We dose wasabi through a plain round nozzle, 9 mm in diameter, that stands upright against the flat front face of a bracket. What is missing is the piece that holds it there.

Origin is the nozzle's axis: x to the right, y toward the bracket. The bracket's face lies at y 4.5, is 16 mm high, and is flat from x −5 to x 36. It has an M4 thread at x 22, at mid-height, for a thumb screw with a 16 mm head.

The user loosens that screw by hand to slide the nozzle out, every day, and must not have to catch loose bits. The nozzle is soft plastic and must not be dented, but it has to stay put when its tube is tugged. Wasabi, vinegar and hot water. 500 a year.

One screw beside the nozzle can do it if the clamp hooks round the far side. I use a strip 1 mm thick and 16 mm high, the bracket's full height, so the grip is spread along the soft nozzle.

The strip wraps the front half of the nozzle at its own 4.5 mm radius and turns up 3 mm on the left, so the nozzle cannot slip out sideways. On the right it bends into a flat tail with a 4.5 mm hole at x 22, ending at x 34, beyond the screw's head.

The tail lies 0.5 mm off the bracket when the hook touches the nozzle. Tightening closes that gap and pulls the nozzle against the bracket. Loosening lets it spring back, while the clamp stays on its screw.

That daily flexing needs a spring, and the paste needs stainless: 420, laser-cut, formed round a mandrel, then hardened and tempered.

The model, in FreeCAD:

```python
"""Nozzle clamp."""

import math

import FreeCAD as App
import Part
from FreeCAD import Vector

NOZZLE = (104, -30)
NOZZLE_D = 9
CLAMP_H = 16
CLAMP_SCREW_X = 126

CLAMP_T = 1
CLAMP_SLIT = 0.5


def make_nozzle_clamp():
    """A strip that hooks round the nozzle and draws it against the bracket. The nozzle's axis is z."""
    r, t = NOZZLE_D / 2, CLAMP_T
    bend = 1.5  # inside radius
    end = CLAMP_SCREW_X + 12 - NOZZLE[0]
    back = r - CLAMP_SLIT
    cx, cy = r + t + bend, back - t - bend  # centre of the bend
    z = -CLAMP_H / 2

    def line(a, b):
        return Part.LineSegment(Vector(*a, z), Vector(*b, z)).toShape()

    def arc(a, mid, b):
        return Part.Arc(Vector(*a, z), Vector(*mid, z), Vector(*b, z)).toShape()

    def bend_mid(radius):
        return (cx - radius * math.sqrt(0.5), cy + radius * math.sqrt(0.5))

    profile = Part.Wire([
        line((end, back), (cx, back)),
        arc((cx, back), bend_mid(bend + t), (r, cy)),
        line((r, cy), (r, 0)),
        arc((r, 0), (0, -r), (-r, 0)),
        line((-r, 0), (-r, 3)),
        line((-r, 3), (-r - t, 3)),
        line((-r - t, 3), (-r - t, 0)),
        arc((-r - t, 0), (0, -r - t), (r + t, 0)),
        line((r + t, 0), (r + t, cy)),
        arc((r + t, cy), bend_mid(bend), (cx, back - t)),
        line((cx, back - t), (end, back - t)),
        line((end, back - t), (end, back)),
    ])
    clamp = Part.Face(profile).extrude(Vector(0, 0, CLAMP_H))

    screw_hole = Part.makeCylinder(
        4.5 / 2, t + 2, Vector(CLAMP_SCREW_X - NOZZLE[0], back - t - 1, 0), Vector(0, 1, 0)
    )
    return clamp.cut(screw_hole)


result = make_nozzle_clamp()
Part.show(result)
```
